- Covers the turning range finder on top of a robot vacuum, and turns with it at 330 rpm.
- Datum: the top of the rotor's round deck, 58 mm across, on the turning axis.
- Two posts on the deck, 18 mm to each side and 14 behind the axis, end 13.5 mm up. They are 4.8 across and cored for 2.2 mm thread-forming screws with heads 4.2 wide and 1.8 high.
- Two lens barrels, 7 mm across, look forward 12 mm to each side of the axis and 9.5 up. They end 21 mm ahead of it and need a clear view.
- The optics block rises to 14.5 mm.
- The fixed turret round it leaves a radius of 30.7 mm, and its roof is 18.8 mm up.
- Indoor dust; 100,000 a year.

Between the optics at 14.5 mm and the turret's roof at 18.8 there is room for a thin cap and little else. The cover is an ABS cup 17.5 mm high with 1.4 mm walls, which clears the roof by 1.3 mm and the block by 1.6. Its edge matches the deck's 58 mm, so it turns 1.7 mm inside the turret.

Anything standing proud could strike the roof, so the screws are sunk. A boss 7 mm across reaches down to each post, with a 4.6 mm counterbore 2.6 deep. The heads end 0.8 mm below the top, on 1.4 mm of plastic.

Two round holes of 8 mm give each 7 mm barrel half a millimetre all round. They are the only features across the mould's opening, and one slide cores both. The wall leans in slightly toward the top so that it leaves the mould, and the top edge is rounded by 2 mm.

The model, in CadQuery:

```python
"""Laser cover, about its turning axis. The top of the rotor's deck, the datum, lies at z = 72; the lenses look toward -y."""

import cadquery as cq

SIDES = (1, -1)  # left, right
DRAFT = 0.6
HEAD_Z = 72
HEAD_D = 58
HEAD_TOP = 89.5
HEAD_SCREWS = [(side * 18, 14) for side in SIDES]
LENS_X = 12
LENS_Z = 81.5

r = HEAD_D / 2

# Bosses that are 7 across at their free end
posts = (
    cq.Workplane("XY", origin=(0, 0, HEAD_TOP - 4))
    .pushPoints(HEAD_SCREWS)
    .circle(7 / 2)
    .extrude(3, taper=-DRAFT)
)

lens_pins = (
    cq.Workplane("XZ", origin=(0, -21, 0))
    .pushPoints([(side * LENS_X, LENS_Z) for side in SIDES])
    .circle(8 / 2)
    .extrude(11)
)

# A profile (r, z), revolved; its seam lies at the rear.
cover = (
    cq.Workplane("YZ")
    .polyline([
        (0, HEAD_TOP),
        (r - 0.3, HEAD_TOP),
        (r, HEAD_Z),
        (r - 1.4, HEAD_Z),
        (r - 1.7, HEAD_TOP - 1.4),
        (0, HEAD_TOP - 1.4),
    ])
    .close()
    .revolve(360, (0, 0, 0), (0, 1, 0))
    .faces(">Z[-2]").edges().fillet(0.7)
    .faces(">Z").edges().fillet(2)
    .union(posts)
    .faces(">Z").workplane(origin=(0, 0, HEAD_TOP))
    .pushPoints(HEAD_SCREWS)
    .cboreHole(2.4, 4.6, 2.6, depth=5)
    .cut(lens_pins)
)

result = cover
```
